- Carries a servo motor's rotor, drives the machine and turns the encoder.
- Datum: motor's mounting face, z = 0, rearward positive.
- Drive end: 24 k6, z = -50 to 0, key 8 x 7 x 40, M8 centre thread.
- Front bearing 30 x 62 x 16 at z = 7 to 23; it locates the shaft both ways.
- Rear bearing 20 x 47 x 14 at z = 120.5 to 134.5.
- Rotor core and its end plates: 34 mm bore, z = 34 to 113.5, pressed on from the rear, key 5 x 5 x 63 centred at z = 73.75.
- Encoder coupling: 7 mm bore with a flat 2.5 mm from the axis, from z = 135, 4.5 mm long. Its angle to the rotor's key must be the same in every motor.
- Loads: 26 N m peak, 900 N across at z = -25, 300 N along.

Steps that rise to one collar and fall again let everything be fitted from its own end. The collar is 37 mm across, from z = 23 to 34: the front bearing stops on one side of it and the rotor's end plate on the other. A circlip groove, 28.6 mm across, holds the bearing from the front.

Loads are modest. On the 20 mm that the drive keyway leaves across, 26 N m gives 17 MPa in torsion, and 900 N gives about 23 MPa in bending at the keyway's inner end. Plain C45, turned from bar, is enough.

The drive end and both journals are ground for their fits. The rotor's seat stands 0.04 mm over the 34 mm bore. The rear stub has a flat in line with both keyways, which ties the encoder's angle to the poles.

The model, in FreeCAD:

```python
"""Shaft."""

from math import radians, tan

import FreeCAD as App
import Part
from FreeCAD import Vector

FLANGE_LEN = 20
RING_LEN = 20
SHEET = 0.5  # with its varnish
SHEETS = 135  # stacks are built to height under pressure, a sheet more or less, and so hold 0.25 either way
STACK_LEN = SHEETS * SHEET
STACK_AT = FLANGE_LEN + RING_LEN
SHIELD_AT = STACK_AT + STACK_LEN
DRAFT = 2
LEAD_IN = 0.5
PRESS = 0.04
BEARING_PRESS = 0.005  # k5 on the journals, k6 on the shaft end
KEY_PRESS = 0.03  # P9
GLUE = 0.05
THREADS = {2.5: (0.45, 5.5, 6.5), 3: (0.5, 5.5, 6.5), 4: (0.7, 9, 10.5), 6: (1, 14.5, 17), 8: (1.25, 19, 25)}  # pitch, tapped depth, drilled depth
DRILL_POINT = 140
CORE_BORE = 34
CORE_KEY = 5
CORE_KEY_LEN = 63
CORE_KEY_DEEP = 3
END_PLATE_LEN = 6
FRONT_BEARING, FRONT_BEARING_AT = (30, 62, 16), 7
REAR_BEARING, REAR_BEARING_AT = (20, 47, 14), 120.5
SHAFT_CLIP_GROOVE, SHAFT_CLIP_SLOT, SHAFT_CLIP_T = 28.6, 1.6, 1.5  # DIN 471
SHAFT_D, SHAFT_END, SHAFT_CHAMFER = 24, 50, 1
KEY_B = 8
KEY_LEN = 40
KEY_DEEP = 4
CENTRE_THREAD, CENTRE_CONE_D = 8, 11
COLLAR_D, REAR_COLLAR_D, TAIL_CENTRE_D = 37, 26, 3
STUB_D = 7
STUB_LEN = 4.3
STUB_FLAT = 2.5
STUB_AT = REAR_BEARING_AT + REAR_BEARING[2] + 0.5


def slope(length, angle=DRAFT):
    return length * tan(radians(angle))


def half_section(*points):
    """The outline (radius, z) of a round piece."""
    corners = [Vector(r, 0, z) for r, z in points]
    return Part.Face(Part.makePolygon(corners + corners[:1]))


def revolved(section):
    return Part.makeSolid(section.revolve(Vector(0, 0, 0), Vector(0, 0, 1), 360))


def drilled(d, depth, mouth=0, mouth_depth=0):
    """A blind hole from z = 0 down with the drill's point; its first length is tapped or reamed to the mouth's size."""
    first = [(mouth / 2, 0), (mouth / 2, -mouth_depth), (d / 2, -mouth_depth)] if mouth else [(d / 2, 0)]
    return revolved(half_section((0, 0), *first, (d / 2, -depth), (0, -depth - slope(d / 2, 90 - DRILL_POINT / 2))))


def tapped(size):
    pitch, thread, depth = THREADS[size]
    return drilled(size - pitch, depth, size, thread)


def facing_front(z):
    return App.Placement(Vector(0, 0, z), App.Rotation(Vector(1, 0, 0), 180))


def slot(floor, station, length, width, height):
    """A round-ended slot along z, from its floor outwards along x."""
    r = width / 2
    low, high = station - length / 2 + r, station + length / 2 - r
    a, b = Vector(floor, r, low), Vector(floor, r, high)
    c, d = Vector(floor, -r, high), Vector(floor, -r, low)
    outline = Part.Wire([
        Part.LineSegment(a, b).toShape(),
        Part.Arc(b, Vector(floor, 0, high + r), c).toShape(),
        Part.LineSegment(c, d).toShape(),
        Part.Arc(d, Vector(floor, 0, low - r), a).toShape(),
    ])
    return Part.Face(outline).extrude(Vector(height, 0, 0))


SHAFT_REAR = STUB_AT + STUB_LEN
KEYWAYS = ((SHAFT_D / 2 - KEY_DEEP, -SHAFT_END / 2, KEY_LEN, KEY_B), (CORE_BORE / 2 - CORE_KEY_DEEP, STACK_AT + STACK_LEN / 2, CORE_KEY_LEN, CORE_KEY))  # floor, station, length, width


def shaft_profile():
    """The shaft's outline (radius, z) from the drive end to the coupling stub."""
    end, front, rear = (SHAFT_D + BEARING_PRESS) / 2, (FRONT_BEARING[0] + BEARING_PRESS) / 2, (REAR_BEARING[0] + BEARING_PRESS) / 2
    collar, core, step, stub, c = COLLAR_D / 2, (CORE_BORE + PRESS) / 2, REAR_COLLAR_D / 2, (STUB_D - GLUE) / 2, LEAD_IN
    shoulder, core_from, core_to = FRONT_BEARING_AT + FRONT_BEARING[2], STACK_AT - END_PLATE_LEN, SHIELD_AT + END_PLATE_LEN + 1
    return [(end - SHAFT_CHAMFER, -SHAFT_END), (end, SHAFT_CHAMFER - SHAFT_END), (end, 0), (front - c, 0), (front, c), (front, shoulder), (collar - c, shoulder), (collar, shoulder + c),
            (collar, core_from), (core, core_from), (core, core_to - 1), (core - c, core_to), (step, core_to), (step, REAR_BEARING_AT), (rear, REAR_BEARING_AT), (rear, STUB_AT - c),
            (rear - c, STUB_AT), (stub, STUB_AT), (stub, SHAFT_REAR - c), (stub - c, SHAFT_REAR)]


shaft = revolved(half_section((CENTRE_CONE_D / 2, -SHAFT_END), *shaft_profile(), (TAIL_CENTRE_D / 2, SHAFT_REAR), (0, SHAFT_REAR - slope(TAIL_CENTRE_D / 2, 60)),
                              (0, slope(CENTRE_CONE_D / 2, 60) - SHAFT_END)))
groove = FRONT_BEARING_AT - SHAFT_CLIP_T
shaft = shaft.cut(revolved(half_section((SHAFT_CLIP_GROOVE / 2, groove), (20, groove), (20, groove + SHAFT_CLIP_SLOT), (SHAFT_CLIP_GROOVE / 2, groove + SHAFT_CLIP_SLOT))))
shaft = shaft.cut(tapped(CENTRE_THREAD).transformed(facing_front(-SHAFT_END).toMatrix()))
for floor, station, length, wide in KEYWAYS:
    shaft = shaft.cut(slot(floor, station, length, wide - KEY_PRESS, wide))
shaft = shaft.cut(Part.makeBox(STUB_D, STUB_D, STUB_LEN, Vector(STUB_FLAT, -STUB_D / 2, STUB_AT)))

result = shaft
Part.show(result)
```
